- 60,000 a year, for the swivel of a faucet's spout.
- Job: the lower of two plain bearings; it takes side load and lets the spout turn by hand through 120°.
- Datum: floor of the socket in a brass body, bore Ø21.0 mm.
- Inside it turns a brass journal, Ø18.4 mm down to 0.4 mm above the floor, and tapered below that.
- A retaining pin reaches 4.2 mm into the socket from one side, its underside 5.15 mm above the floor.
- At assembly an O-ring of Ø18.2 mm outside passes down through the bush.
- Load: up to 6.3 kN sideways, briefly, when someone leans on the spout against its stop.
- Dry side of the seal, but damp; up to 70 °C.
- It must stay put in the socket without being turned by the journal.

Acetal slides on brass without grease and moulds to a close size, so the bush is an injection-moulded ring.

It is 4.6 mm long, which leaves 0.55 mm under the pin. The chamfer in the bore and the journal's taper each take 0.4 mm off the bearing length, which leaves 3.8 mm. Brief side load averages up to 6.3 kN / (18.4 x 3.8 mm) = 90 MPa, past acetal's yield, so it needs a test. The edges carry more and will bed in.

The outside is 21.08 mm, 0.08 mm over the socket. Sixteen shallow flutes leave ribs that grip. Pressing it in closes the bore by about the same 0.08 mm, so it is moulded at 18.56 mm to end at 18.48 mm, with 0.08 mm of play on the journal.

A chamfer on the lower outside edge starts the bush in its socket. Another at the top of the bore leads the O-ring in.

The part in FreeCAD (millimetres):

```python
"""Lower bush. Its top is at z = 0; its lower end, at z = -4.6, stands on the socket's floor."""

import FreeCAD as App
import Part
from FreeCAD import Vector

EDGE = 0.4  # chamfer on cut edges
PRESS = 0.08  # oversize of a plastic piece that is pressed in
BUSH_BORE = 21
BUSH_L = 4.6
BUSH_PLAY = 0.08
BUSH_RIBS = 16
JOURNAL_D = 18.4

ring = Part.makeCylinder((BUSH_BORE + PRESS) / 2, BUSH_L, Vector(0, 0, -BUSH_L))
lower_edges = [e for e in ring.Edges if e.BoundBox.ZMax < -BUSH_L + 0.01]
ring = ring.makeChamfer(EDGE, lower_edges)

# flutes between the ribs that grip
flute = Part.makeCylinder(1, BUSH_L, Vector(BUSH_BORE / 2 + 0.8, 0, -BUSH_L))
flutes = [
    flute.rotated(Vector(0, 0, 0), Vector(0, 0, 1), i * 360 / BUSH_RIBS)
    for i in range(BUSH_RIBS)
]
ring = ring.cut(flutes)

bore_d = JOURNAL_D + BUSH_PLAY + PRESS  # the bore closes by the oversize as the bush is pressed in
ring = ring.cut(Part.makeCylinder(bore_d / 2, BUSH_L, Vector(0, 0, -BUSH_L)))
# the chamfer leads the O-ring in
ring = ring.cut(Part.makeCone(bore_d / 2, bore_d / 2 + EDGE, EDGE, Vector(0, 0, -EDGE)))

result = ring
Part.show(result)
```
